A concrete crusher's jaw is cut from 40 mm plate of 450 HB. At its lug a hydraulic cylinder pushes with 322 kN on a 40 mm pin, through a bush with a 48 mm seat; the cylinder's fork leaves a slot 47 mm wide for the lug. The jaw's rim has a radius of 38 mm round the lug and curves on to a point 126 mm inward and 227 mm below it, past a large window that leaves a strip down to about 25 mm wide. Thicken the lug and that strip on both faces. Broken concrete scrapes along them. Two jaws take two pieces each, 600 a year.

The fork leaves 3.5 mm on each face of the plate. A 3 mm rib on each side makes the lug 46 mm thick and keeps 0.5 mm of clearance. The bush can then be 46 mm long, and the pin's pressure falls from 322 kN / (40 × 40) = 201 MPa to 175 MPa.

From the lug the rib runs on down the rim, as a narrow band beside the window. It stays about 3 mm inside the jaw's edge and 5 to 8 mm from most of the window, which leaves room for 3 mm fillet welds. Two places are tight, and set the rib's shape there. Its corner at (263, -516) keeps it 3.4 mm from the window's upper outer corner; 2 mm further inward it would leave only 2.4 mm. Its lower end has a radius of 12 mm and lies 3.1 mm from the jaw's edge; a radius of 13 mm would leave 2.1 mm.

It is cut by laser from the same 450 HB steel as the jaw, so it wears alike, and is welded on warm to avoid cracks. The lug hole is cut undersize and bored to 48 mm together with the jaw, so that the bush has one true seat.

The model, in FreeCAD:

```python
"""Jaw rib. x runs outward from the crusher's middle and y up; the lug's centre is at (285, -418)."""

import math
import FreeCAD as App
import Part
from FreeCAD import Vector

EYE = "eye"
JAW_LUG = (285, -418)
LUG_SEAT_D = 48
JAW_STEP = 3
# Leaves 3 mm or more to the jaw's edge and its window, for the fillet welds
JAW_RIB = [(178, -619, 12, EYE), (218, -609, 200), (273, -551, 250), (311, -479, 200), (*JAW_LUG, 35, EYE), (263, -516, 100), (237, -568, 80),
           (204, -601, 20)]


def polar(radius, angle, centre=(0, 0)):
    return centre[0] + radius * math.cos(math.radians(angle)), centre[1] + radius * math.sin(math.radians(angle))


def bearing(a, b):
    return math.degrees(math.atan2(b[1] - a[1], b[0] - a[0]))


def outline(nodes):
    """The face inside a chain of straight lines and tangent arcs."""
    runs, arcs = [], []
    for a, b in zip(nodes, nodes[1:] + nodes[:1]):
        ra, rb = (n[2] if EYE in n else 0 for n in (a, b))
        way = bearing(a, b) + math.degrees(math.asin((ra - rb) / math.dist(a[:2], b[:2])))
        runs.append(way)
    for node, before, after in zip(nodes, runs[-1:] + runs, runs):
        radius, turn = node[2], (after - before + 180) % 360 - 180
        if EYE in node:
            centre, turn, side = node, turn % 360, 90
        else:
            side = math.copysign(90, turn)
            centre = polar(radius / math.cos(math.radians(turn / 2)), before + turn / 2 + side, node)
        arcs.append([polar(radius, before + turn * k - side, centre) for k in (0, 0.5, 1)])
    edges = []
    for arc, following, way in zip(arcs, arcs[1:] + arcs[:1], runs):
        assert abs((bearing(arc[2], following[0]) - way + 180) % 360 - 180) < 1, f"no room for the radius at {arc[1]}"
        start, middle, end = (Vector(x, y, 0) for x, y in arc)
        edges.append(Part.Arc(start, middle, end).toShape())
        edges.append(Part.LineSegment(end, Vector(*following[0], 0)).toShape())
    return Part.Face(Part.Wire(edges))


piece = outline(JAW_RIB).extrude(Vector(0, 0, JAW_STEP))
bore = Part.makeCylinder(LUG_SEAT_D / 2, JAW_STEP + 2, Vector(*JAW_LUG, -1))

result = piece.cut(bore)
Part.show(result)
```
